- Job: keep dust and coolant mist out of a belt and motor room in a robot's elbow, under a flat lid that is removed for service.
- The lid is 2 mm aluminium sheet, 104 wide and 51 high, with 5 mm corners. Its centre is the datum.
- The window in the casting is 64 wide and 44 high, and its centre lies 1 mm above the datum. The milled seat ends 0.2 mm above the lid's top edge.
- Four M3 screws at (±44, ±19). Round each stands a steel distance ring, 5 mm outside and 1 mm high, which sets the gap.
- The lid must stay flat. No pressure, 5 to 40 °C.
- 400 a year.

A 2 mm lid with screws 88 mm apart would bow over solid rubber. Closed-cell foam needs far less force: 1.5 mm sheet closes to 1 mm on the distance rings, a third of its thickness. It is laser-cut, as 400 a year doesn't call for a die.

The outside matches the lid. The opening is 66 by 44 mm, centred on the lid, which leaves 19 mm of foam at the sides and 3.5 above and below. It stands 1 mm back from the window at the sides and the bottom. At the top the window comes within 2.5 mm of the lid's edge, so 1 mm of the foam overhangs it. I accept that to keep the strip 3.5 mm wide, since a narrower one tears more easily in handling.

The four holes are 5 mm and take the distance rings. They lie well inside the wide sides, so nothing has to be widened for them.

The model, in FreeCAD:

```python
"""Lid gasket. The lid's centre, which is the datum, lies at (0, -30.5) here; y points up, and the foam lies on z = 0."""

import FreeCAD as App
import Part
from FreeCAD import Vector

FOAM = 1.5
DISTANCE_RING = {3: (3.2, 5), 4: (4.3, 6)}  # bore and outside


def corners(width, height, centre=(0, 0)):
    return [(centre[0] + a * width / 2, centre[1] + b * height / 2) for a, b in ((-1, -1), (1, -1), (1, 1), (-1, 1))]


LID, LID_AT, LID_WINDOW = (104, 51), (0, -30.5), (64, 44)  # the belt lid on the elbow's front
LID_SCREWS = corners(88, 38, LID_AT)


def oblong(width, height, centre=(0, 0), r=5):
    box = Part.makeBox(width, height, FOAM, Vector(centre[0] - width / 2, centre[1] - height / 2, 0))
    return box.makeFillet(r, [e for e in box.Edges if e.BoundBox.ZLength > FOAM / 2])


outer = oblong(*LID, LID_AT, 5)
inner = oblong(LID_WINDOW[0] + 2, LID_WINDOW[1], LID_AT)
screws = LID_SCREWS
d = 3

holes = [Part.makeCylinder(DISTANCE_RING[d][1] / 2, FOAM, Vector(x, y, 0)) for x, y in screws]
ring = outer.cut([inner] + holes)

result = ring
Part.show(result)
```
